Inside an RJ45 port, eight sprung contacts at 1.02 mm pitch must be kept apart, with their free tips held under slight preload, and the plug must be guided above its contacts. Taking x from the jack's axis toward the contacts' side and depth from the front, the port's metal ceiling at x 1.8 ends at depth 1.8, the front wall's back is at 1.4, and the room behind is 11.9 mm wide and reaches x 6.8 (6.5 at a rib 1 mm wide in the middle); the plug stops at depth 8.5 against metal ledges whose tops are at x -3, and a circuit board closes the room at depth 11.5. The contacts are 0.45 mm wide and 0.35 mm thick, run lengthwise at x 4.5 to 5.25, where 1 and 2, 4 and 5, and 7 and 8 swap places between depths 3.6 and 5.6, and slope down to tips at x -0.1, depth 9.1, pushing toward -x; their tails are soldered with this part in place, and 500,000 are used a year.

Solder heat travels up the contacts while they lie in this part, so it is flame-retardant nylon, which softens at a higher temperature than polycarbonate. It is moulded along the port's axis.

A comb from depth 8.6 to 10 has eight slots 0.5 mm wide, which leave 0.52 mm of plastic between contacts. The slots end at x -0.28, on a bar that stops the tips and so preloads them. The comb starts 0.1 mm behind the plug's stop. Two feet stand on the metal ledges.

Cheeks on both sides continue the port's ceiling at x 1.8 from depth 2.0, just behind the metal one, so the plug cannot tilt into the contacts. Two bars run on from them to the board, which shuts the carrier in. A roof lies between the contacts and the metal above; in front of the grooves it is 0.75 mm thick, and its draft thins it to 0.65 mm at the front edge.

The part in CadQuery (millimetres):

```python
"""Contact carrier. A roof with a groove for each contact, two cheeks that guide the plug, and a comb whose bar preloads the contacts' tips."""

from math import radians, tan
import cadquery as cq

DRAFT = 0.5
PLAY = 0.05
END_PLAY = 0.2
FLOOR, PLUG_HIGH, PLUG_Z = -5, 6.8, 5.95
CEILING = FLOOR + PLUG_HIGH
FRONT_WALL = 1.4
STOP_TOP = -3  # the plug's stops stand in the floor's corners
BROW_END = 1.8
PITCH = 1.02
WAYS = [(n - 3.5) * PITCH for n in range(8)]  # z of contacts 1 to 8
ROOM_X = 6.9
BOARD_FROM = 11.5
BOARD_THICK = 1
BOARD_END = BOARD_FROM + BOARD_THICK
TAIL_OUT = 0.5
CONTACT_T = 0.35
CONTACT_NOSE = 2.6
CONTACT_TIP = 9.1
CONTACT_LEG = 10.6
CONTACT_FOLD = 2.65
CONTACT_SLOPE = 23
SHORT, LONG, STRAIGHT = (5.25, 2.8, PITCH), (4.5, 0.6, -PITCH), (4.85, 1.7, 0)
KINDS = [SHORT, LONG, STRAIGHT, SHORT, LONG, STRAIGHT, SHORT, LONG]
TAILS = [(row, z + jog) for z, (_, row, jog) in zip(WAYS, KINDS)]  # x and z of the tails of contacts 1 to 8
GROOVES_FROM, COMB_FROM, COMB_END, COMB_FOOT, COMB_Z, COMB_SLOT, ROOF, CHEEK_Z = 7, 8.6, 10, -1.6, 5.2, 0.5, 0.8, 4.8
WALL = 1.1
BOTH = (1, -1)


def end_view(depth):
    """The workplane for sketches in z and x."""
    return cq.Workplane("ZX", origin=(0, -depth, 0))


def along(xs, zs, depths, draft=0.0):
    """Extrudes a rectangle from the first depth to the second; it narrows by the draft."""
    return (
        end_view(depths[0])
        .center(sum(zs) / 2, sum(xs) / 2)
        .rect(abs(zs[1] - zs[0]), abs(xs[1] - xs[0]))
        .extrude(depths[0] - depths[1], taper=draft)
    )


def span(half, middle=0):
    return middle - half, middle + half


def contact_path(run, row):
    """The corners of a contact's centre line, from tail to tip."""
    return [(row, BOARD_END + TAIL_OUT), (row, CONTACT_LEG), (run, CONTACT_LEG), (run, CONTACT_NOSE), (CONTACT_FOLD, CONTACT_NOSE),
            (CONTACT_FOLD - (CONTACT_TIP - CONTACT_NOSE) * tan(radians(CONTACT_SLOPE)), CONTACT_TIP)]


roof, rear, front = SHORT[0] + CONTACT_T / 2, COMB_END, FRONT_WALL + END_PLAY
carrier = (
    along((roof + END_PLAY, roof + END_PLAY + ROOF), span(CHEEK_Z + 0.2), (rear, front), DRAFT)
    .union(along((LONG[0] - CONTACT_T, roof + ROOF), span(CHEEK_Z + 0.2), (rear, GROOVES_FROM), DRAFT))
    .union(along((COMB_FOOT, roof), span(COMB_Z), (rear, COMB_FROM)))
)
for k in BOTH:
    cheek = (k * CHEEK_Z, k * (PLUG_Z - PLAY))
    carrier = (
        carrier
        .union(along((CEILING, ROOM_X - 0.1), cheek, (rear, BROW_END + END_PLAY), DRAFT))
        .union(along((CEILING, CEILING + WALL), cheek, (rear, BOARD_FROM)))
        .union(along((STOP_TOP + PLAY, COMB_FOOT), (k * (COMB_Z - WALL), k * COMB_Z), (rear, COMB_FROM)))  # a foot on the plug's stop
    )
for (run, row, _), (_, z) in zip(KINDS, TAILS):
    tip = contact_path(run, row)[-1][0]
    carrier = carrier.cut(along((tip - CONTACT_T / 2, run + CONTACT_T / 2), span(COMB_SLOT / 2, z), (rear, GROOVES_FROM)))

result = carrier
```
